- Holds a cart's bumper beam out from the frame; two work side by side at each end.
- Datum: x outward from the body's middle, z from the floor.
- Frame: bulkhead's outer face at x 480, in line with a 6 mm spine plate behind it.
- Beam: 30 mm square, inner face at x 698, centre at x 713, z 39.
- A sensor bracket rests on top at z 54, with one M5 screw at x 676, driven from above.
- Loads: a person stepping on the beam's end puts 1.7 kN downward on the nearer strut, at x 713. A push against a wall gives 1.1 kN lengthways.
- Ground clearance: nothing may hang below z 20, the frame's lower edge.
- Quantity: 2,400 a year.

A foot on the bumper is worse than a knock. 1.7 kN at 233 mm from the bulkhead gives about 396 N m. A 30 x 30 x 2 mm square tube has a section modulus of about 1,870 mm³, so the weld end sees some 212 MPa. S355 carries that with a factor of 1.7. The lengthways push adds only about 5 MPa.

The tube is as high as the beam, so the two meet flush, and the bracket lies flat on the strut's top. It is sawn square to 218 mm and needs no other shaping.

Its wall is too thin for a lasting M5 thread. A 7 mm hole in the top wall takes a rivet nut instead, and the bracket then screws on from above.

CAD program (build123d, mm):

```python
"""Bumper strut. In line with a spine plate; it carries the sensor bracket too.

Drawn about its own axis, which lies at z 39 in the cart; x counts from the body's middle, and +y here is up.
"""

from build123d import *

END_EDGE, END_FLAT, END_RUN = 471, 146, 125
END_T = 2
CREASE = END_EDGE + END_FLAT
END_FACE = CREASE + END_RUN
RIVET_NUT_HOLE = {5: 7, 6: 9}
BULKHEAD_T = 5
END_WALL_IN = END_EDGE + 2 * END_T
END_WALL_OUT = END_WALL_IN + BULKHEAD_T
TUBE, TUBE_WALL, TUBE_R = 30, 2, 3
BUMPER_RAIL = (12, 26)
RAIL_X = END_FACE - END_T - BUMPER_RAIL[0]
BEAM_X = RAIL_X - TUBE / 2
BRACKET_SCREW_X = 676
HANGING = (Align.CENTER, Align.CENTER, Align.MAX)


def drill(places, d, depth):
    """Holes into the open part, down the z of each place."""
    with Locations(*places):
        Cylinder(d / 2, depth, align=HANGING, mode=Mode.SUBTRACT)


def facing(origin, z_dir, x_dir=None):
    """A place whose z points along z_dir."""
    return Plane(origin, x_dir or ((0, 0, 1) if z_dir[2] == 0 else (1, 0, 0)), z_dir).location


start = END_WALL_OUT
end = BEAM_X - TUBE / 2
screws = [(BRACKET_SCREW_X, 0)]
size = 5

with BuildPart() as tube:
    with BuildSketch(Plane.YZ.offset(start)):
        RectangleRounded(TUBE, TUBE, TUBE_R)
        RectangleRounded(TUBE - 2 * TUBE_WALL, TUBE - 2 * TUBE_WALL, TUBE_R - TUBE_WALL, mode=Mode.SUBTRACT)
    extrude(amount=end - start)
    if screws:
        drill([facing((x, TUBE / 2, z), (0, 1, 0)) for x, z in screws], RIVET_NUT_HOLE[size], TUBE / 2)

result = tube.part
```
